Three identical cross members hold the two sliding rails of a forklift's inner mast together, which makes 900 a year. The rails' rear flanges lie in one plane and cover 225 to 270 mm on each side of the centreline. The carriage runs in front, and fixed brackets behind leave 254 mm to each side. The lowest member backs a shelf, also fixed to both rails, on which a ram presses centrally with 32.6 kN. The middle one carries a shelf on its front, up to 180 mm each side, on which two lift chains pull up with 8.2 kN each, 78 mm off centre and 20 mm in front of the plane. It holds two cable clips with M5 screws, 104.5 mm to one side and 85.5 to the other. The top member holds two stop blocks, 55 x 40 mm, centred 192 mm off centre, each by two M12 screws 28 mm apart.

One plate for all three places saves sorting and a wrong weld, so every copy has the holes of both the middle and the top member.

It is laser-cut S355, 490 x 140 x 15 mm. The length overlaps each rail flange by 20 mm for the welds and passes the fixed brackets with 9 mm to spare.

The ram sets the section. Even if the lowest tie took all the bending, 32.6 kN x 470 mm / 4 = 3.83 kN m on 49,000 mm³ is 78 MPa; the shelf's own hold on the rails takes the twist. The chains twist the middle tie, as they pull 27.5 mm in front of its mid-plane. Each end takes 225 N m, or about 23 MPa in shear.

The stop blocks' 13.5 mm clearance holes lie 120 mm above the lower edge, so the 40 mm high blocks bear on the plate over their whole height. In the middle tie these holes get in the way of a weld: the shelf's upper face also lies 120 mm above the lower edge, and its last 9 mm on each side cross a hole. The shelf's upper weld therefore ends 165 mm from the centreline, 6 mm short of the hole, and the weld drawing carries this limit. That leaves 330 of the weld's 360 mm; the lower weld passes below the holes and keeps its full length. The two clip holes are tapped M5 at mid-height. The tie is powder coated with the inner mast.

The part in build123d (millimetres):

```python
"""Inner tie. X points to the rear, with the plane of the rails' rear flanges at x = 230; Y runs from the centreline, Z up from the tie's lower edge."""

from build123d import *

X, Y, Z = Vector(1, 0, 0), Vector(0, 1, 0), Vector(0, 0, 1)
SIDES = (-1, 1)
CLEAR = {3: 3.4, 4: 4.5, 5: 5.5, 6: 6.6, 8: 9, 10: 11, 12: 13.5, 16: 17.5, 20: 20.5, 22: 22.5}
ARM_TOP = 82
REAR_X = 283
DECK_LOW = 175
LOOM_Y = 215
FREE_HOSE_Y = -90
TRUNK_Y = LOOM_Y + 4
LOOP_Y = 200
BEAM_CLIP_Z = 1580
TIE_CLIP_Z = 870
MAST_X = (110, 230)
MAST_BACK = MAST_X[1]
INNER_LOW = 100
TIE_T, TIE_HALF, TIE_H, TIES_Z = 15, 245, 140, (INNER_LOW, 800, 1950)
LIFTED = 260
STOP_BLOCK = (20, 55, 40)
STOP_Y = 192
STOP_Z = 2050
STOP_SCREWS = 28
SENSOR_CABLE_Y = 97
HEEL_X = 10
HEEL_T = 12
HEEL_BACK = HEEL_X + HEEL_T
LOAD_SENSOR_Z = 265
CAB_BACK = 295
BEAM_T = 8


def outline(corners, plane=Plane.XY):
    """A sketch with straight sides, rounded at the corners that have a radius."""
    with BuildSketch(plane) as sketch:
        Polygon(*[c[:2] for c in corners], align=None)
        for u, v, radius in (c for c in corners if len(c) > 2):
            fillet(sketch.vertices().sort_by_distance((u, v, 0))[0], radius)
    return sketch.sketch


def oblong(u, v, radius=0):
    """The corners of a rectangle that spans u and v."""
    return [(a, b, radius) if radius else (a, b) for a, b in ((u[0], v[0]), (u[1], v[0]), (u[1], v[1]), (u[0], v[1]))]


def span(half, middle=0):
    return middle - half, middle + half


def at(point, way=Z, x_dir=None):
    """The place at a point whose Z points that way."""
    return Plane(point, x_dir=x_dir, z_dir=way).location


def block(x, y, z, radius=0, mode=Mode.ADD):
    extrude(outline(oblong(x, y, radius), Plane.XY.offset(z[0])), z[1] - z[0], dir=Z, mode=mode)


def bosses(d, points, way, length, mode=Mode.ADD):
    with Locations(*[at(p, way) for p in points]):
        Cylinder(d / 2, length, align=(Align.CENTER, Align.CENTER, Align.MIN), mode=mode)


def holes(d, points, way, depth):
    bosses(d, points, way, depth, Mode.SUBTRACT)


def clip_threads(carrier, depth, shift=Pos(0, 0, 0)):
    """The tapped holes for the P-clips on that copy."""
    with Locations(*[shift * place * Pos(CLIP_FOOT[d], 0, 0) for on, d, place in CLIPS if on == carrier]):
        Cylinder(2.5, depth, align=(Align.CENTER, Align.CENTER, Align.MAX), mode=Mode.SUBTRACT)


RAISED = Pos(0, 0, LIFTED)
STOP_HOLES = [(s * STOP_Y + t * STOP_SCREWS / 2, STOP_Z + STOP_BLOCK[2] / 2) for s in SIDES for t in SIDES]
CLIP_FOOT = {16: 14.5, 13: 14, 6: 11.5}
CLIPS = [*[("Rear bulkhead-1", 13, at((REAR_X, TRUNK_Y, z), -X, Y)) for z in (250, 520, 790)], ("Cabinet beam-1", 13, at((CAB_BACK - BEAM_T, TRUNK_Y, BEAM_CLIP_Z + 55), -X, Y)),
         ("Nose deck-1", 16, at((790, 193, DECK_LOW), -Z, -Y)), ("Inner tie-2", 16, at((MAST_BACK + TIE_T, FREE_HOSE_Y, TIE_CLIP_Z), X, -Y)),
         ("Cabinet beam-1", 6, at((CAB_BACK - BEAM_T, LOOP_Y, BEAM_CLIP_Z), -X, -Y)), ("Floor plate-1", 6, at((320, 20, ARM_TOP), -Z, -Y)),
         *[("Nose deck-1", 6, at((890, y, DECK_LOW), -Z, X)) for y in (-90, 90)],
         ("Inner tie-2", 6, at((MAST_BACK + TIE_T, SENSOR_CABLE_Y, TIE_CLIP_Z), X, -Y)), ("Heel plate-1", 6, RAISED * at((HEEL_BACK, 30, LOAD_SENSOR_Z + 55), X, -Y))]

with BuildPart() as tie:
    block((MAST_BACK, MAST_BACK + TIE_T), span(TIE_HALF), (0, TIE_H))
    clip_threads("Inner tie-2", TIE_T, Pos(0, 0, -TIES_Z[1]))
    holes(CLEAR[12], [(MAST_BACK, y, z - TIES_Z[2]) for y, z in STOP_HOLES], X, TIE_T)  # on the middle tie, the shelf's upper weld ends 165 from the centreline, short of these

result = tie.part
```
